One plug-in relay has four of these terminals, so 1.2 million are needed a year. Each carries 3 A at 250 V AC from a socket spring to a silver contact. Heights are from the base's plug face. The socket takes a blade 2.2 to 2.6 mm wide and 0.5 mm thick, with its tip 6.8 mm below that face. The base's slot is 2.72 mm wide up to 1 mm above the face, then 3.26 mm wide and 0.5 mm thick up to its floor at 3 mm. The blade enters from inside and must withstand both plugging in and pulling out. The contact's 1 mm shank sits 7.87 mm up, on the blade's centre line. Insulating barriers leave 3.45 mm of width, and a rocking insulator begins 11.3 mm up.

Everything lies in one plane, so I stamp it from 0.5 mm brass strip and tin-plate it. The plug end uses the full 2.6 mm that the socket allows, with rounded tip corners to find the spring. Its narrowest section is beside the 1.2 mm wide eye: 1.4 x 0.5 = 0.7 mm², or 4.3 A/mm² at 3 A.

The blade widens to 3.2 mm at 1 mm above the plug face. This shoulder lands on the slot's ledge and takes the pull when the relay is drawn out. After insertion, a lug 1.2 mm wide is pushed 0.35 mm out of the blade against the plug face, and takes the push of plugging in. No separate fastener is needed.

The 3.2 mm width continues to the top, which leaves 1.1 mm of brass on each side of the 1 mm contact hole. The blade ends 1.5 mm above the hole's centre, at 9.4 mm, below the rocking insulator.

CAD program (CadQuery, mm):

```python
"""Break blade."""

from math import atan2, cos, radians, sin
import cadquery as cq

BLADE_W = 2.6
BLADE_T = 0.5
BLADE_OUT = 6.4
BREAK_Y = 9.35
STANDOFF = 0.4  # the base's plug face is held this far off the socket
TIP_Z, TIP_R = -STANDOFF - BLADE_OUT, 1.2
EYE_L, EYE_W, EYE_Z = 2.1, 1.2, -5
LUG_W, LUG_H, LUG_Z = 1.2, 0.35, -0.8
SHOULDER_W = 3.2
FLANGE_T = 1
POLE_Y = 4.2
HINGE_Z = 24.7
SWING = 2.8
CONTACT_H = 0.45
SHANK_D = 1
LEAF_T = 0.16
LEAF_ARM = 17
LEAF_LIFT = 2.7
MOVING_Y = BREAK_Y - BLADE_T / 2 - 2 * CONTACT_H - LEAF_T / 2
LEAF_STEP = (MOVING_Y - POLE_Y - LEAF_ARM * sin(radians(SWING))) / cos(radians(SWING)) - LEAF_LIFT
CONTACT_Z = HINGE_Z - LEAF_ARM * cos(radians(SWING)) + (LEAF_LIFT + LEAF_STEP) * sin(radians(SWING))
CONTACT_TOP = CONTACT_Z + 1.5


def break_blank():
    """The plug end, a shoulder that seats inside the base, and a hole for the contact."""
    outline = [
        (-BLADE_W / 2, TIP_Z),
        (BLADE_W / 2, TIP_Z),
        (BLADE_W / 2, FLANGE_T),
        (SHOULDER_W / 2, FLANGE_T),
        (SHOULDER_W / 2, CONTACT_TOP),
        (-SHOULDER_W / 2, CONTACT_TOP),
        (-SHOULDER_W / 2, FLANGE_T),
        (-BLADE_W / 2, FLANGE_T),
    ]
    body = cq.Workplane("XY").polyline(outline).close().extrude(BLADE_T / 2, both=True)
    body = body.edges("|Z").edges("<Y").fillet(TIP_R)
    body = body.edges("|Z").edges(">Y").fillet(0.6)
    eye = cq.Workplane("XY").center(0, EYE_Z).slot2D(EYE_L, EYE_W, 90).extrude(BLADE_T, both=True)
    hole = cq.Workplane("XY").center(0, CONTACT_Z).circle(SHANK_D / 2).extrude(BLADE_T, both=True)
    return body.cut(eye).cut(hole)


def lug(level):
    """A ramp that leaves its high end level and curves down to the blade."""
    radius = (LUG_Z**2 + LUG_H**2) / (2 * LUG_H)
    half = atan2(LUG_H, -LUG_Z)
    middle = (face - radius * sin(half), level + LUG_H - radius * (1 - cos(half)))
    return (
        cq.Workplane("YZ")
        .moveTo(LUG_Z, level)
        .lineTo(face, level)
        .lineTo(face, level + LUG_H)
        .threePointArc(middle, (LUG_Z, level))
        .close()
        .extrude(LUG_W / 2, both=True)
    )


blank = break_blank()
face = 0

result = blank.union(lug(BLADE_T / 2)).cut(lug(-BLADE_T / 2))
```
